Each wheel of a 6 kg rover needs a rim between its rubber tyre and its drive. All positions are from the tyre's middle plane: the tyre's two beads have a 43 mm bore and lie 14 to 16.5 mm to either side, and outside them the sidewalls close on a diameter of 51, out to 18.5. A 12 mm hexagon drives it from inboard, ending 1 mm outboard of the middle with an M4 thread in its end. A wheel may carry 29 N and 0.75 N m on dry, gritty ground; 12,000 rims a year.

At 12,000 a year a mould pays, and nylon is tough enough for knocks and grit. The mould halves meet along the backs of the spokes, and two slides form the bead seats.

Each seat is 43 in diameter, between the outer flange of 51 and a rib of 46 that keeps the bead from slipping inward. The barrel under the seats is about 2 mm thick.

The hub has a hexagonal socket 6 mm deep with 0.15 of play. It bottoms 1 mm from the tyre's middle, so the weight acts almost straight over it. About 1.4 mm of nylon remains at the socket's corners, the hub's thinnest place. A 3 mm floor takes the M4 screw.

Five spokes rise from the hub to the outer face. Each is a channel with a web about 1.9 mm thick and two ribs of about 1.5, stiff without a thick section. Draft is about 1 degree, and 0.6 in the hexagon. The ten bolt heads on the face are only for looks.

The part in build123d (millimetres):

```python
"""Rim."""

import math
from build123d import *

BEAD_R, BEAD_IN, BEAD_OUT = 21.5, 14, 16.5
RIM_R, RIM_HALF, RIM_BORE_R = 25.5, 18.5, 19.3
RIB_R, RIB_W = 23, 1.5  # keeps the bead in its seat
SPOKES, SPOKE_W, SPOKE_RIB, SPOKE_WEB = 5, 8.6, 1.4, 2.6
SPOKE_ROOT, SPOKE_END = 1, 11  # the spoke's back at the hub and at the barrel
NOTCH_R, NOTCH_W, NOTCH_DEPTH = 20.4, 10.6, 1.2
STUD_R, STUD_D, STUD_RING, STUD_DEPTH = 22.7, 2.6, 3.6, 0.3  # imitation bolt heads
HUB_R, HUB_FROM, HUB_SEAT, HUB_TO = 8.6, -5, 1, 4
HEX_AF, HEX_PLAY, WHEEL_HOLE = 12, 0.15, 4.4  # 12 mm model-car wheel hexagon
RIM_DRAFT, RIM_FILLET = 1, 0.5
UP = (Align.CENTER, Align.CENTER, Align.MIN)


def outline(corners, radius=0, rounded=None):
    """A polygon whose corners, or those named, are rounded."""
    area = sum(a[0] * b[1] - a[1] * b[0] for a, b in zip(corners, [*corners[1:], corners[0]]))
    with BuildSketch() as shape:
        Polygon(*corners[::1 if area > 0 else -1], align=None)
        if radius:
            fillet([v for v in shape.vertices() if any(math.dist(c, (v.X, v.Y)) < 1e-6 for c in rounded or corners)], radius)
    return shape.sketch


def turned(*corners):
    """Revolves a profile of (radius, z) about z, within the part that is being built."""
    return revolve(Plane.XZ * outline(corners), Axis.Z)


BARREL_R = RIM_BORE_R - 0.15  # narrowest, where the spokes meet it


def spoke_back(r):
    """Height of the spokes' backs at that radius."""
    return SPOKE_ROOT + (SPOKE_END - SPOKE_ROOT) * (r - HUB_R) / (BARREL_R - HUB_R)


def spoke_band(lift, top):
    """The dished ring from so far above the spokes' backs up to the corners in top."""
    back = [(r, spoke_back(r) + lift) for r in (HUB_R - 0.6, BARREL_R + 1.6)]
    return revolve(Plane.YZ * outline([*back, *top]), Axis.Z, mode=Mode.PRIVATE)


lean = math.tan(math.radians(RIM_DRAFT))
with BuildPart() as spoke:  # a dished channel, whose two ribs end in a notch of the ring
    with BuildSketch(Plane.YZ):
        Trapezoid(SPOKE_W + 0.3, RIM_HALF + 1, 90 - RIM_DRAFT, align=(Align.CENTER, Align.MIN))
    extrude(amount=RIM_R)
    add(spoke_band(0, [(BARREL_R + 1.6, RIM_HALF - 0.3), (BARREL_R - 1.6, RIM_HALF - 0.3), (HUB_R - 0.6, HUB_TO - 1)]), mode=Mode.INTERSECT)
with BuildPart() as channel:
    with BuildSketch(Plane.YZ):
        Trapezoid(SPOKE_W - 2 * SPOKE_RIB - 0.6, RIM_HALF + 1, 90 + RIM_DRAFT, align=(Align.CENTER, Align.MIN))
    extrude(amount=RIM_R)
    add(spoke_band(SPOKE_WEB, [(BARREL_R + 1.6, RIM_HALF + 2), (HUB_R - 0.6, RIM_HALF + 2)]), mode=Mode.INTERSECT)
with BuildPart() as rim:
    seat = [(RIM_R, RIM_HALF), (RIM_R, BEAD_OUT + 0.08), (BEAD_R, BEAD_OUT), (BEAD_R, BEAD_IN), (RIB_R, BEAD_IN - 0.05), (RIB_R, BEAD_IN - RIB_W), (BEAD_R, BEAD_IN - RIB_W - 0.05)]
    seats = [*seat, *((r, -z) for r, z in reversed(seat))]
    barrel = [(BARREL_R, SPOKE_END + 0.5), (RIM_BORE_R, RIM_HALF), *seats, (BARREL_R + lean * (SPOKE_END + RIM_HALF), -RIM_HALF)]
    revolve(Plane.XZ * outline(barrel, RIM_FILLET, [corner for corner in seats if corner[0] == BEAD_R]), Axis.Z)
    with PolarLocations(0, SPOKES), Locations((0, 0, RIM_HALF)):
        Box(NOTCH_R - 0.5, NOTCH_W, NOTCH_DEPTH, align=(Align.MIN, Align.CENTER, Align.MAX), mode=Mode.SUBTRACT)
    add([(spoke.part - channel.part).rotate(Axis.Z, 360 / SPOKES * k, transform=True) for k in range(SPOKES)])
    turned((0, HUB_FROM), (HUB_R - 0.15, HUB_FROM), (HUB_R, SPOKE_ROOT + 0.5), (HUB_R - 0.1, HUB_TO), (0, HUB_TO))
    with BuildSketch(Plane.XY.offset(HUB_SEAT)):
        RegularPolygon((HEX_AF + HEX_PLAY) / 2, 6, major_radius=False)
    extrude(amount=HUB_FROM - HUB_SEAT, taper=-0.6, mode=Mode.SUBTRACT)
    with Locations((0, 0, HUB_SEAT)):
        Cone(WHEEL_HOLE / 2 + 0.05, WHEEL_HOLE / 2, HUB_TO - HUB_SEAT, align=UP, mode=Mode.SUBTRACT)
    with BuildSketch(Plane.XY.offset(RIM_HALF)):
        with PolarLocations(STUD_R, 2 * SPOKES, 90 / SPOKES):
            Circle(STUD_RING / 2)
            Circle(STUD_D / 2, mode=Mode.SUBTRACT)
    extrude(amount=-STUD_DEPTH, mode=Mode.SUBTRACT)

result = rim.part
```
